- We need the plate that closes the top of a wafer robot's drive housing and hangs the housing from the neck above.
- Datum: neck axis; z = 0 on the uprights' upper ends.
- Neck: 93.97 mm spigot, 12 mm long, under a 126 mm foot ring. Four M4 screws on a 111 mm circle, the first at -18°. A 4 x 12 mm dowel at (0, 55.5) stands 3 mm into the foot.
- Uprights: M5 threads at x = -52 and 39, y = ±108.5. Posts: M5 threads at x = -127 and -80, y = ±73.5.
- At assembly the neck's seat is centred on the turret by dial gauge.
- Eight-sided shells, 1 mm thick, inner faces at x = -163 and 101, y = ±116, end at z = 1.5.
- Everything must pass a 356 mm round opening.
- Load: under 420 N of weight, and 68 N m about the axis.
- Below the vacuum flange, in air. 150 a year.

This plate links the frame to the neck, so its bore decides whether drives and shafts line up.

- **304 stainless, from a laser-cut blank.** It is faced, rebated and bored on the mill, then polished.
- **94 mm bore.** It leaves the neck's spigot 0.03 mm, so the neck follows the plate once that is centred.
- **5.5 mm holes for the eight M5 screws.** They let the plate shift 0.25 mm any way under the dial gauge before it is tightened.
- **A dowel hole beside the bore.** If the four M4 screws slip, the dowel takes 68 N m / 55.5 mm = 1.2 kN. On 9 mm of its length that is 34 MPa in the plate.
- **Eight-sided outline, 270 x 236 mm.** Its furthest corner lies √(165² + 62²) = 176.3 mm out, inside the opening's 178 mm.
- **2 mm rebate under a 9 mm rim.** The rim covers the shells' upper edges, and the step stands 0.5 mm behind them, so they can't be pushed in.

CAD program (OpenSCAD, mm):

```openscad
// Top plate.

$fn = 96;
eps = 0.01;

CLEAR_5 = 5.5;
EDGE = 0.4;
DOWEL = 4;
PRESS = 0.02;  // off a reamed hole that grips a dowel
BODY_LEFT = -165;
BODY_RIGHT = 105;
BODY_HALF = 118;
FACE_LEFT = -96;
FACE_RIGHT = 61;
SIDE_HALF = 62;
TOP_RIM = 9;
REBATE = 2;  // it backs the shells' edges
TOP_T = TOP_RIM + REBATE;
COVER_INSET = 1;
COVER_T = 1;
COVER_R = 1.5;
COVER_GAP = 0.5;
SIDE_SET_BACK = 2;
SIDE_X = BODY_RIGHT - COVER_INSET - SIDE_SET_BACK;
UPRIGHT_X = -6.5;
UPRIGHT_T = 15;
UPRIGHT_OUT = BODY_HALF - COVER_INSET - COVER_T;
UPRIGHT_Y = UPRIGHT_OUT - UPRIGHT_T / 2;
UPRIGHT_SCREW_X = 45.5;
POST_XS = [-127, -80];
POST_Y = 73.5;
FOOT_PCD = 111;
FOOT_ANGLE = -18;
NECK_SPIGOT_D = 94;

function polar(r, angle, x = 0) = [x + r * cos(angle), r * sin(angle)];

function circle_of(pcd, count, start = 0, x = 0) =
    [for (k = [0 : count - 1]) polar(pcd / 2, start + 360 * k / count, x)];

function corners_of(half_x, half_y, x = 0) =
    [for (i = [-1, 1], j = [-1, 1]) [x + i * half_x, j * half_y]];

UPRIGHT_HOLES = corners_of(UPRIGHT_SCREW_X, UPRIGHT_Y, UPRIGHT_X);
POST_HOLES = [for (x = POST_XS, side = [-1, 1]) [x, side * POST_Y]];
FOOT_HOLES = circle_of(FOOT_PCD, 4, FOOT_ANGLE);
FOOT_DOWEL = [polar(FOOT_PCD / 2, 90)];

module drill(points, d) {
    for (p = points)
        translate([p[0], p[1], -eps])
            cylinder(d = d, h = TOP_T + 2 * eps);
}

module housing_outline(inset = 0) {
    front = [
        [BODY_LEFT, -SIDE_HALF],
        [FACE_LEFT, -BODY_HALF],
        [FACE_RIGHT, -BODY_HALF],
        [BODY_RIGHT, -SIDE_HALF]
    ];
    back = [for (i = [3 : -1 : 0]) [front[i][0], -front[i][1]]];
    offset(delta = -inset)
        polygon(concat(front, back));
}

// So far under the shells' outer face.
module cover_outline(depth = 0) {
    intersection() {
        housing_outline(COVER_INSET + depth);
        translate([BODY_LEFT, -BODY_HALF])
            square([SIDE_X - depth - BODY_LEFT, 2 * BODY_HALF]);
    }
}

module rebate_outline() {
    offset(r = COVER_R)
        offset(delta = -COVER_R)
            cover_outline(COVER_T + COVER_GAP);
}

// A convex outline as a slab, chamfered round both faces.
module slab(t) {
    hull() {
        linear_extrude(t)
            offset(delta = -EDGE)
                children();
        translate([0, 0, EDGE])
            linear_extrude(t - 2 * EDGE)
                children();
    }
}

// The neck's bore, with a chamfer at each end.
module neck_hole() {
    r = NECK_SPIGOT_D / 2;
    rotate_extrude($fn = 240)
        polygon([
            [0, -eps],
            [r + EDGE + eps, -eps],
            [r, EDGE],
            [r, TOP_T - EDGE],
            [r + EDGE + eps, TOP_T + eps],
            [0, TOP_T + eps]
        ]);
}

difference() {
    union() {
        translate([0, 0, REBATE])
            slab(TOP_RIM)
                housing_outline();
        // its upper chamfer is sunk in the rim
        slab(REBATE + 2 * EDGE)
            rebate_outline();
    }
    neck_hole();
    drill(concat(UPRIGHT_HOLES, POST_HOLES), CLEAR_5);
    drill(FOOT_HOLES, 4);
    drill(FOOT_DOWEL, DOWEL - PRESS);
}
```
